Where the beater's 20 mm shaft leaves a soft serve freezer, a lip seal of 20 x 35 x 6 needs a seat. It goes into the stainless rear plate, which is 8 mm thick and bored 48.2; call the plate's inner face the datum. Mix at up to 1.5 bar presses on the seal from inside.

Behind the plate, a sleeve with a 56 mm bore butts against the outer face and must be centred on the seal's axis, because the gearbox is aligned from that sleeve. The joint to the plate must be leak-tight and have no gap that holds mix. The parts are washed daily. 300 a year.

Seal seat and sleeve seat must share an axis, so both are turned on one piece of 304, which can be welded to the stainless plate.

The seal enters a 35 mm bore, 6 deep, from the mix side. Pressure then pushes it against the shoulder: 0.15 MPa x 648 mm² = 97 N. Fitted from behind, it would be pushed out. Past the shoulder the bore is 24 mm, which keeps 2 mm clear round the shaft.

The body is 48 mm across and fills the plate's 8 mm, with 6.5 mm of wall round the seal. Behind the plate a collar of 55.95 mm stands out by 6 mm. It stops the housing at the right depth for welding, and with 0.05 mm of play it centres the sleeve. The weld has to close the 0.1 mm gap round the body on the mix side. Small chamfers lead in the seal, the housing and the sleeve.

CAD program (CadQuery, mm):

```python
"""Seal housing."""

import cadquery as cq

END_PLATE = 8
SEAL_COLLAR_D = 56

# seat for a lip seal 20 x 35 x 6
housing = (
    cq.Workplane("XZ")
    .polyline([
        (36 / 2, 0),
        (47 / 2, 0),
        (48 / 2, 0.5),
        (48 / 2, END_PLATE),
        ((SEAL_COLLAR_D - 0.05) / 2, END_PLATE),
        ((SEAL_COLLAR_D - 0.05) / 2, 13.5),
        ((SEAL_COLLAR_D - 1) / 2, 14),
        (24 / 2, 14),
        (24 / 2, 6),
        (35 / 2, 6),
        (35 / 2, 0.5),
    ])
    .close()
    .revolve(360, (0, 0, 0), (0, 1, 0))
)

result = housing
```
